Inside a robot joint's hollow motor shaft, a liner has to shield ten loose wires from the spinning shaft and carry the output's angle back to an encoder. Measured from the output flange's inner face, it is held in a 12.5 mm bore from 0 to 5 mm, passes a 15 mm shaft bore from 5.5 to 106 mm, runs in a 12 × 18 × 4 bearing from 106.1 to 110.1 mm, carries an encoder ring of 10 mm bore from there to 117.6 mm, and must end before a bushing at 120.5 mm. The wires need an 8 mm passage and twist by half a turn either way; bearing drag is up to 0.02 N m, one encoder step is 0.0014°, and 1,500 liners are needed a year.

The wires fix the bore at 8 mm and the shaft limits the outside, so I start from drawn stainless tube, 14 mm outside with a 3 mm wall, and turn only its ends. That leaves 0.5 mm all round inside the shaft.

The front seat is 12.54 mm, a press fit in the flange, and the 14 mm body forms its shoulder. Behind come the 12 mm bearing journal and a 9.98 mm seat for the encoder ring. The tube is 119.7 mm long and ends 0.8 mm before the bushing.

Twist under drag is 20 N mm × 101 mm / (77,000 MPa × 3,370 mm⁴), or 0.00045°, a third of an encoder step.

The wires rub at the mouths, so these are rounded: 1 mm at the flange, and 0.6 mm at the rear, where the wall is only 1 mm.

CAD program (build123d, mm):

```python
"""Large wire tube. z = 0 is the rim of the joint's housing; the flange's inner face, where the tube starts, lies at z = -1.5."""

import math
from types import SimpleNamespace
from build123d import *

UPPER_ARM = 450
FOREARM = 383
UPPER_ARM_RISE = 47.5  # degrees above level
FOREARM_FALL = 47.5  # degrees below level
FOOT_TURN = 28  # of the foot's sides against the arm's plane
SEAM = 0.5  # running gap between a housing's rim and the next link
SNUG = 0.02  # off a link's spigot (g6 in a port bored H7), so that its screws can draw the port's wall onto it
TUBE_PRESS = 0.04
LEAD = 0.5  # lead-in chamfer
KEY_OUT = 2
BOARD = 1.6
LARGE = SimpleNamespace(
    name="Large", size=25, od=122, wall=4.5, top=156,
    port_z=72, port_end=77.5, port_od=118, blend=5, neck_od=116, neck=10, band_od=121,
    seam_z=114, seam_slant=21, cap_wall=2.5, cap_edge=5, bead=5, facet_x=41, facet_z=116,
    cap_screw_r=52, boss_od=10.5, cap_hole=6.6, cap_posts=(60, 34),
    spigot=100, port_id=92, screw=4, screws=16, port_screw=12, key_pin=8, collar_pin=20,
    gear_od=110, gear_face=10, gear_ring=19, gear_seat=41, brim=3, gear_pcd=102, gear_screw=30, gear_screws=12,
    spline_od=85, spline_pcd=77, teeth_d=63.5, flange_screw=16, flange_pocket=60, output_seal=5,
    web=6, hub_od=56, shaft_seal=(32, 4), nose_seal=(18, 24, 3), bearing=(25, 37, 7), bearing_name="6805",
    carrier=(54, 2.5), carrier_screw=(3, 8), carrier_screw_r=22.5, spring_strip=0.4, spring_free=3,
    stator_od=85, stator_id=63, stack=20, winding=5.5, rim=3, rotor_id=51,
    shaft_end=22, shaft_bore=15, flat=1, clip=(21, 1.2), tube=(8, 12, 14), tube_bearing=(12, 18, 4),
    plate_z=82, plate=7, plate_screw=(4, 16), plate_screw_r=50,
    brake=(76, 16), brake_screw=(3, 22), brake_screw_r=34,
    post=3, post_af=5.5, post_r=44.5, board_post=24, board_od=97, bushing=(8.5, 11),
    bridge=32, pedestal=(13, 28), bridge_wall=(40.5, 45), toe=(53.3, 4),
)
SMALL = SimpleNamespace(
    name="Small", size=14, od=78, wall=3.5, top=119,
    port_z=51, port_end=48.5, port_od=75.5, blend=1.2, neck_od=74, neck=8, band_od=78.5,
    seam_z=82, seam_slant=24, cap_wall=2, cap_edge=5, bead=4, facet_x=33, facet_z=96,
    cap_screw_r=30.5, boss_od=9.8, cap_hole=6.4, cap_posts=(50, 45),
    spigot=62, port_id=56, screw=3, screws=8, port_screw=8, key_pin=6, collar_pin=16,
    gear_od=70, gear_face=7, gear_ring=13, gear_seat=30, brim=2, gear_pcd=64, gear_screw=22, gear_screws=8,
    spline_od=50, spline_pcd=44, teeth_d=35.6, flange_screw=12, flange_pocket=34, output_seal=4,
    web=5, hub_od=36.5, shaft_seal=(23, 3), nose_seal=(13, 19, 3), bearing=(17, 26, 5), bearing_name="6803",
    carrier=(40, 2), carrier_screw=(2.5, 6), carrier_screw_r=16.3, spring_strip=0.3, spring_free=2.4,
    stator_od=50, stator_id=35, stack=10, winding=3.5, rim=2.5, rotor_id=26,
    shaft_end=15, shaft_bore=11, flat=0.6, clip=(14.3, 1), tube=(6, 8, 10), tube_bearing=(8, 12, 3.5),
    plate_z=56, plate=5, plate_screw=(2.5, 10), plate_screw_r=30.5,
    brake=(44, 14), brake_screw=(2, 18), brake_screw_r=19,
    post=2.5, post_af=5, post_r=27, board_post=22, board_od=66, bushing=(7, 9.5),
    bridge=16, pedestal=(12.5, 19.5), bridge_wall=(24.6, 27.4), toe=(33.3, 2),
)
for j in (LARGE, SMALL):  # heights that follow from the stack
    j.socket = j.neck + SEAM  # depth of a port's bore
    j.front_bearing = j.gear_seat + j.carrier[1]
    j.bearing_stop = j.front_bearing + j.bearing[2]
    j.hub_top = j.bearing_stop + 1.5
    j.stack_z = j.hub_top + 1.5
    j.plate_top = j.plate_z + j.plate
    j.rear_bearing = j.stack_z + j.stack + j.winding
    j.encoder_z = j.plate_top + j.board_post
    j.ring_top = j.encoder_z - 1.4  # 0.4 under the readers
    j.shaft_top = j.ring_top - 3
    j.cam_z = (j.gear_face + 1, j.gear_ring + 4)
    j.nose_seat = j.gear_face - 3 - LEAD - j.nose_seal[2]  # floor of the inner seal's pocket in the output flange
    j.flange_floor = j.nose_seat - 5
    j.brake_hub_z = j.plate_top + 0.5
    j.flange_seat = j.gear_face + 1.5 * j.screw - j.flange_screw
    j.plate_od = j.od - 2 * j.wall - 2
SNAP_RING = (0.7, 1.75, 1.2)  # its groove's depth on the diameter, its width and its thickness
SET_SCREW, SET_SCREW_WAY = 2.5, 150  # of the output's encoder ring; a key reaches it where the housing's rim is low
BOARD_GAP = 6  # between encoder board and drive board
PAD_GAP = 1.5
CAP_WASHER = 0.5
CAP_SCREW_ANGLES = (60, 300, 180)  # the last one lies in the facet
POST_ANGLES = (0, 120, 240)
CARRIER_ANGLES = (30, 150, 270)
BRAKE_ANGLES = (60, 180, 300)
PLATE_SCREW_ANGLES, BRIDGE_SCREW_ANGLES = (35, 160, 200, 260, 325), (82, 98)  # the last two also hold the heat bridge
TRUNK_WAY = 17
PLATE_T = 20
FOOT_H = 61.5
ELBOW_RISE = 79
ELBOW_END = 76
ELBOW_PLACES = 20  # round its small port, which bears the whole forearm: the key pin takes one, and screws the others


def polar(r, angle, z=0):
    return Vector(r * math.cos(math.radians(angle)), r * math.sin(math.radians(angle)), z)


def tan(angle):
    return math.tan(math.radians(angle))


def circle_of(n, first=0):
    return [first + 360 * k / n for k in range(n)]


def upright(r, angles, z):
    """Places round the axis, looking up."""
    return [Location(polar(r, a, z), (0, 0, a)) for a in angles]


def hanging(r, angles, z):
    """Places round the axis, looking down."""
    return [Location(polar(r, a, z), (180, 0, 0)) for a in angles]


def radial(r, angles, z):
    """Places round the axis, looking outward."""
    return [Plane(polar(r, a, z), x_dir=(0, 0, 1), z_dir=polar(1, a)).location for a in angles]


def half_section(*points):
    """A face through (radius, z) points, to be revolved about z."""
    with BuildSketch(Plane.XZ) as section:
        with BuildLine():
            Polyline(*points, close=True)
        make_face()
    return section.sketch


OVER = Rot(180, 0, 0)


def port_angles(j):
    return tuple(circle_of(j.screws, 180 / j.screws))


ELBOW_ANGLES = tuple(circle_of(ELBOW_PLACES)[1:])


def side_port(j):
    return Plane((j.port_end, 0, j.port_z), x_dir=(0, 0, 1), z_dir=(1, 0, 0)).location


def seam_plane(j, lift=0):
    """The slanted face between housing and cap."""
    return Plane((0, 0, j.seam_z), x_dir=(1, 0, tan(j.seam_slant)), z_dir=(-tan(j.seam_slant), 0, 1)).offset(lift)


def gear_angles(j):
    return circle_of(j.gear_screws, 180 / j.gear_screws)


def cap_post_tops(j):
    return [j.plate_top + j.cap_posts[a == 180] for a in CAP_SCREW_ANGLES]


FOOT_PORT = Pos(0, 0, FOOT_H)
ELBOW_MOUTH = OVER
ELBOW_PORT = Plane((ELBOW_END, 0, ELBOW_RISE), x_dir=(0, 0, 1), z_dir=(1, 0, 0)).location


def tube_seat(j):
    return j.tube[1] + 0.5


def shaft_seal_z(j):
    """The seal's back, clear of the snap ring."""
    return j.front_bearing - SNAP_RING[2] - 0.5


TUBE_MOUTHS = (1, 0.6)  # radii that the harness bends over, at the flange and under the drive board


def wire_tube_profile(j):
    """Pressed into the flange; behind its bearing it carries the output's encoder ring, and lines the encoder board's hole."""
    bore, journal, middle = (d / 2 for d in j.tube)
    low, rear, top, fit, end = j.flange_floor, j.shaft_top - j.tube_bearing[2], drive_z(j) - 2.4, (tube_seat(j) + TUBE_PRESS) / 2, (output_ring_bore(j) - SNUG) / 2
    return [(bore, low), (fit - 0.2, low), (fit, low + 0.6), (fit, j.nose_seat), (middle, j.nose_seat), (middle, rear - 1), (journal + 0.6, rear - 0.6), (journal + 0.6, rear),
            (journal, rear), (journal, j.shaft_top - 0.6), (end, j.shaft_top - 0.1), (end, top - 0.4), (end - 0.3, top), (bore, top)]


def bridge_screws(j):
    return upright(j.plate_screw_r, BRIDGE_SCREW_ANGLES, j.plate_top + j.toe[1])


OUTPUT_HUB = (15, 4.5)
LARGE.sockets = {"J1": (28, 1, 90), "J2": (-27, -1, 90), "J3": (0, 34, 0), "J4": (-26, -21, 90), "J5": (3, -34, 0)}
SMALL.sockets = {"J1": (15.5, 1.2, 90), "J2": (-20.5, 0.5, 90), "J3": (0, 24.5, 0), "J4": (-17.5, -14.5, 90), "J5": (2, -21, 0)}


def drive_z(j):
    return j.encoder_z + BOARD + BOARD_GAP


def way_r(j):
    """Radius at which leads pass the drive board."""
    return j.board_od / 2 - 2.5


def tie_posts(j):
    """Beside the bushing, and behind the trunk's notch."""
    return polar(j.bushing[1] / 2 + 3, 0), polar(way_r(j) - 6.2, TRUNK_WAY)


def output_ring_bore(j):
    return j.tube[0] + 2


def ring_screw_tip(j):
    """Where the output ring's set screw bears on the wire tube."""
    return radial((output_ring_bore(j) - SNUG) / 2, [90], j.ring_top + OUTPUT_HUB[1] / 2)[0]


X, Y, Z = Vector(1, 0, 0), Vector(0, 1, 0), Vector(0, 0, 1)
ALONG_ARM, ALONG_FOREARM = X.rotate(Axis.Y, -UPPER_ARM_RISE), X.rotate(Axis.Y, FOREARM_FALL)


def frame(origin, x, z):
    return Plane(origin, x_dir=x, z_dir=z).location


def point(place, *local):
    return (place * Pos(Vector(*local))).position


PLATE = Rot(0, 0, FOOT_TURN)
FOOT = PLATE * Pos(0, 0, PLATE_T)
J1 = frame(point(FOOT * FOOT_PORT, 0, 0, SEAM), Y, Z)
J2 = frame(point(J1 * side_port(LARGE), 0, 0, SEAM), ALONG_ARM, Y)
J3 = frame(J2.position + ALONG_ARM * UPPER_ARM, -ALONG_ARM, Y)
ELBOW = frame(J3.position - Y * SEAM, ALONG_FOREARM, -Y)
J4 = frame(point(ELBOW, FOREARM, 0, ELBOW_RISE - SMALL.port_z), -ALONG_FOREARM, -Y)
J5 = frame(J4.position + Y * (SEAM + SMALL.port_end) + X * SMALL.port_z, -Y, -X)
J6 = frame(J5.position + X * (SEAM + SMALL.port_end) - Z * SMALL.port_z, -X, Z)
TOOL = frame(J6.position - Z * SEAM, -X, Z)
LARGE.cases, SMALL.cases = (J1, J2, J3), (J4, J5, J6)
LARGE.ports = [FOOT * FOOT_PORT, *[case * side_port(LARGE) for case in LARGE.cases], ELBOW * ELBOW_MOUTH]
SMALL.ports = [ELBOW * ELBOW_PORT, *[case * side_port(SMALL) for case in SMALL.cases], TOOL]
LARGE.banded, SMALL.banded = LARGE.ports[:4], SMALL.ports
LARGE.screw_angles = [port_angles(LARGE) for _ in LARGE.ports]
SMALL.screw_angles = [ELBOW_ANGLES] + [port_angles(SMALL) for _ in SMALL.ports[1:]]
LARGE.outputs = [LARGE.ports[k] * Pos(0, 0, SEAM) for k in (0, 1, 4)]
SMALL.outputs = [SMALL.ports[k] * Pos(0, 0, SEAM) for k in (2, 3, 4)]


def key_pin(j, length):
    return radial(j.spigot / 2 + KEY_OUT - length, [0], -j.neck / 2)[0]


def module_places(j):
    """For each piece of a joint: whether case, rotor or output carries it, and its places there."""
    here, spun = [Location()], Rot(0, 0, SET_SCREW_WAY - 90)
    output_screw = [spun * ring_screw_tip(j) * Pos(0, 0, SET_SCREW)]
    wells = [Pos(polar(j.cap_screw_r, a, z + j.cap_wall)) for a, z in zip(CAP_SCREW_ANGLES, cap_post_tops(j))]
    races = [Pos(0, 0, z) for z in (j.front_bearing, j.rear_bearing)]
    tube_race = [Pos(0, 0, j.shaft_top - j.tube_bearing[2])]
    return {
        "housing": ("case", here), "cap": ("case", here), "gasket": ("case", [seam_plane(j).location]),
        "cap washer": ("case", wells), "cap screw": ("case", [well * Pos(0, 0, CAP_WASHER) for well in wells]),
        "long cap post": ("case", upright(j.cap_screw_r, CAP_SCREW_ANGLES[:2], j.plate_top)),
        "short cap post": ("case", upright(j.cap_screw_r, CAP_SCREW_ANGLES[2:], j.plate_top)),
        "output seal": ("case", [Pos(0, 0, LEAD)]), "shaft seal": ("case", [Pos(0, 0, shaft_seal_z(j)) * OVER]),
        "seal carrier": ("case", here), "carrier screw": ("case", hanging(j.carrier_screw_r, CARRIER_ANGLES, j.gear_seat)),
        "crossed roller outer ring": ("case", here), "flexspline": ("case", here), "gear screw": ("case", hanging(j.gear_pcd / 2, gear_angles(j), j.gear_ring)),
        "stator": ("case", here), "windings": ("case", here), "shaft bearing outer ring": ("case", races),
        "wave spring": ("case", [Pos(0, 0, j.rear_bearing + j.bearing[2])]),
        "brake plate": ("case", here), "plate screw": ("case", upright(j.plate_screw_r, PLATE_SCREW_ANGLES, j.plate_top)),
        "brake magnet": ("case", here), "brake armature": ("case", here), "brake screw": ("case", upright(j.brake_screw_r, BRAKE_ANGLES, j.plate_top + j.brake[1])),
        "board post": ("case", upright(j.post_r, POST_ANGLES, j.plate_top)), "encoder board": ("case", [Pos(0, 0, j.encoder_z)]),
        "board spacer": ("case", upright(j.post_r, POST_ANGLES, j.encoder_z + BOARD)), "drive board": ("case", [Pos(0, 0, drive_z(j))]),
        "board screw": ("case", upright(j.post_r, POST_ANGLES, drive_z(j) + BOARD)), "tie post": ("case", [Pos(p + Z * (drive_z(j) + BOARD)) for p in tie_posts(j)]),
        "heat bridge": ("case", here), "bridge screw": ("case", bridge_screws(j)), "thermal pad": ("case", [Pos(0, j.pedestal[0], drive_z(j) - PAD_GAP)]),
        "bushing": ("case", [Pos(0, 0, drive_z(j) + BOARD)]),
        "motor shaft": ("rotor", [spun]), "rotor": ("rotor", here), "shaft bearing inner ring": ("rotor", races), "wave generator": ("rotor", [spun]),
        "circlip": ("rotor", [spun * Pos(0, 0, j.cam_z[0] - j.clip[1] - 0.05)]), "snap ring": ("rotor", [Pos(0, 0, j.front_bearing - SNAP_RING[2])]),
        "brake hub": ("rotor", [spun]), "brake disc": ("rotor", [spun]), "motor encoder ring": ("rotor", [spun]),
        "tube bearing outer ring": ("rotor", tube_race),
        "ring gear": ("output", here), "crossed roller inner ring": ("output", here), "output flange": ("output", here),
        "flange screw": ("output", hanging(j.spline_pcd / 2, circle_of(j.screws), j.flange_seat)), "wire tube": ("output", here),
        "key pin": ("output", [Pos(0, 0, -SEAM) * key_pin(j, j.key_pin)]),
        "inner seal": ("output", [Pos(0, 0, j.nose_seat)]), "tube bearing inner ring": ("output", tube_race),
        "output encoder ring": ("output", [spun]), "output ring screw": ("output", output_screw),
    }


LARGE.places, SMALL.places = module_places(LARGE), module_places(SMALL)
LINKS = ("base", "shoulder", "upper arm", "forearm", "wrist 1", "wrist 2", "tool")
LARGE.rating, SMALL.rating = dict(rated=87, peak=204, speed=150), dict(rated=10, peak=36, speed=180)
LARGE.port_links, SMALL.port_links = [LINKS[n] for n in (0, 1, 2, 2, 3)], [LINKS[n] for n in (3, 3, 4, 5, 6)]
LARGE.motor, SMALL.motor = "2 N m, 5.5 N m peak, 48 V, 12 A, 2500 rpm", "0.32 N m, 0.9 N m peak, 48 V, 2.8 A, 3000 rpm"
LARGE.brake_rating, SMALL.brake_rating = "2.6 N m, 24 V 10 W", "0.35 N m, 24 V 6 W"
LARGE.phase_wire, SMALL.phase_wire = ("AWG16", 12), ("AWG22", 2.8)
LARGE.brake_amps, SMALL.brake_amps = 0.42, 0.25
LARGE.free = {"post J1": 42, "post J2": 46, "notch J1": 46, "notch J2": 98, "J3": 122, "J4": 83, "J5": 32}  # free lengths
SMALL.free = {"post J2": 34, "notch J1": 32, "J3": 95, "J4": 65, "J5": 31}
LARGE.headroom, SMALL.headroom = 28, 21.5  # the leads arch this high over the drive board
j = LARGE

with BuildPart() as liner:
    revolve(half_section(*wire_tube_profile(j)), Axis.Z)
    for end, radius in zip((0, -1), TUBE_MOUTHS):
        fillet(liner.faces().sort_by(Axis.Z)[end].edges().sort_by(SortBy.RADIUS)[0], radius)

result = liner.part
```
